Needed: 1.4 million screws a year, seven for each power supply, to clamp wires in its terminals. Heights are from the fixed contact blade that the point presses on, in mm.
- Blade: 2.4 wide.
- Clamping cage: M3 × 0.5 thread, 1.85 long. Turning the screw moves the thread's top from height 1.85 (open) to 5.85 (closed).
- Housing: a bore at least 4.8 across surrounds the head up to a shoulder at height 10.85. A driver hole of 4.1 leads on to the front.
- Flat screwdriver, 3.5 wide, 0.73 N·m, which gives about 1,200 N at the point.
- Backed right out, the screw must leave the cage's thread and turn free, without pushing on the housing or falling out. It must find the thread again when driven.
- Indoor cabinet air, −20 to 60 °C.

A small screw takes a large torque here. Above the cage its 2.39 mm thread core carries all of it: 16 × 730 / (π × 2.39³) = 270 MPa of shear. A class 4.8 screw yields at about 200 MPa in shear. So it is 23MnB4, hardened to class 10.9 and zinc-plated. At 1.4 million a year it is cold headed and thread rolled.

The shank is 7 mm long. With the cage closed, the thread's top stands 5.85 mm up and 1.15 mm remains under the head. Backed out, the 9.4 mm screw meets the shoulder with its tip at 10.85 − 9.4 = 1.45 mm, only 0.4 mm inside the cage's thread. A coned point alone is slimmer than the cage's 2.46 mm thread bore only over its first 0.08 mm. About 0.32 mm of thread, two thirds of a turn, would still grip, and turning on would press the head against the housing. So the point has a plain pilot 2.3 mm across and 0.6 mm long ahead of the cone, within the same 7 mm shank. Backed out, the thread ends 0.2 mm clear of the cage's, while the pilot stays 0.4 mm inside and leads the cone back into the thread. That the screw turns free is still to be tested.

The flat of the point is 2.3 mm across and stays on the 2.4 mm blade. The 4.6 mm head can't pass the 4.1 mm hole. Its slot is 0.8 mm wide and 1 mm deep.

The model, in FreeCAD:

```python
"""Terminal screw."""

import FreeCAD as App
import Part
from FreeCAD import Vector

M3 = 3
CLAMP_SCREW_L, CLAMP_HEAD, CLAMP_SLOT, CLAMP_POINT = 7, (4.6, 2.4), (0.8, 1), 0.35
CLAMP_PILOT = 0.6  # keeps the thread clear of the cage's when the screw is backed out

top = CLAMP_SCREW_L + CLAMP_HEAD[1]

# Shank with a plain pilot ahead of its coned point
pilot = Part.makeCylinder(M3 / 2 - CLAMP_POINT, CLAMP_PILOT)
point = Part.makeCone(M3 / 2 - CLAMP_POINT, M3 / 2, CLAMP_POINT, Vector(0, 0, CLAMP_PILOT))
thread_z = CLAMP_PILOT + CLAMP_POINT
shank = Part.makeCylinder(M3 / 2, CLAMP_SCREW_L - thread_z, Vector(0, 0, thread_z))

# Head with a rounded top rim
head = Part.makeCylinder(CLAMP_HEAD[0] / 2, CLAMP_HEAD[1], Vector(0, 0, CLAMP_SCREW_L))
rim = [e for e in head.Edges if e.BoundBox.ZMin > top - 0.01]
head = head.makeFillet(0.3, rim)

screw = pilot.multiFuse([point, shank, head]).removeSplitter()

# Driver slot, running out past both sides of the head
slot_l = CLAMP_HEAD[0] + 2
slot = Part.makeBox(slot_l, CLAMP_SLOT[0], CLAMP_SLOT[1] + 1,
                    Vector(-slot_l / 2, -CLAMP_SLOT[0] / 2, top - CLAMP_SLOT[1]))
screw = screw.cut(slot)

result = screw
Part.show(result)
```
